The battery of a pipe crawler rides in an open, drained well, so water runs over its lid. This part seals lid to case.

- The case's upper edge is a rectangle of 1.5 mm sheet, 170 × 562 mm outside.
- Closed, the lid's flat underside is 2 mm above that edge. Along the long sides it ends 1 mm inside the case's outer faces, where the lid bends down with an inner radius of 1.5 mm.
- The lid's side screws can pull the long edges outward by up to 0.5 mm.
- An insulating sheet, 160 × 482 mm, is glued to the lid, midway between its long sides. Its rear end is 6.5 mm ahead of the case's rear face.
- The lid comes off for repair and must take the seal with it, leaving the case's edge free.
- 120 a year.

A thin sheet edge seals best by sinking into something soft. The gasket is 3 mm closed-cell foam, as open cells would let water through. The 2 mm gap squeezes it by a third, and the lid's bends squeeze the outer millimetre of its long sides by up to 46%.

It is a single frame of 170 × 562 mm outside, 5 mm wide all round, laser cut in one piece so that no corner has a joint. The outer edge matches the case. Where the screws pull the case outward by 0.5 mm, 1 mm of its edge still bears on the foam. The inner width is 160 mm, so the frame fits round the insulating sheet, which also guides it when it is glued to the lid. With foam on the lid, nothing sticks to the case when the battery is opened.

CAD program (build123d, mm):

```python
"""Lid gasket. x from the battery's middle, y forward from the rear edge of the crawler's deck, z up from the gasket's lower face; the upper face is glued to the lid."""

from build123d import *

X, Y, Z = Vector(1, 0, 0), Vector(0, 1, 0), Vector(0, 0, 1)
CUT = Mode.SUBTRACT
gasket_t = 3
battery_half = 87
battery_y = (331, 893)
battery_t = 1.5
lid_play = 0.5  # at each side, as at the ends; the screws draw the case's free edges out against the skirts
case_half = battery_half - battery_t - lid_play
lid_gasket_w = 5


def profile(plane, corners):
    """A polygon; a third number rounds that corner."""
    with BuildSketch(plane) as sketch:
        Polygon(*[c[:2] for c in corners], align=None)
        for u, v, radius in (c for c in corners if len(c) > 2):
            fillet(sketch.vertices().sort_by_distance((u, v, 0))[0], radius)
    return sketch.sketch


def prism(way, corners, ends, mode=Mode.ADD):
    """A section in (y, z), (x, z) or (x, y), extruded along X, Y or Z."""
    plane = Plane.YZ.offset(min(ends)) if way == X else Plane.XZ.offset(-min(ends)) if way == Y else Plane.XY.offset(min(ends))
    extrude(profile(plane, corners), abs(ends[1] - ends[0]), dir=way, mode=mode)


def rectangle(u, v, radius=None):
    return [(a, b, radius) if radius else (a, b) for a, b in ((u[0], v[0]), (u[1], v[0]), (u[1], v[1]), (u[0], v[1]))]


with BuildPart() as part:
    for inset, mode in ((0, Mode.ADD), (lid_gasket_w, CUT)):
        prism(Z, rectangle((inset - case_half, case_half - inset), (battery_y[0] + inset, battery_y[1] - inset), 1), (0, gasket_t), mode)

result = part.part
```
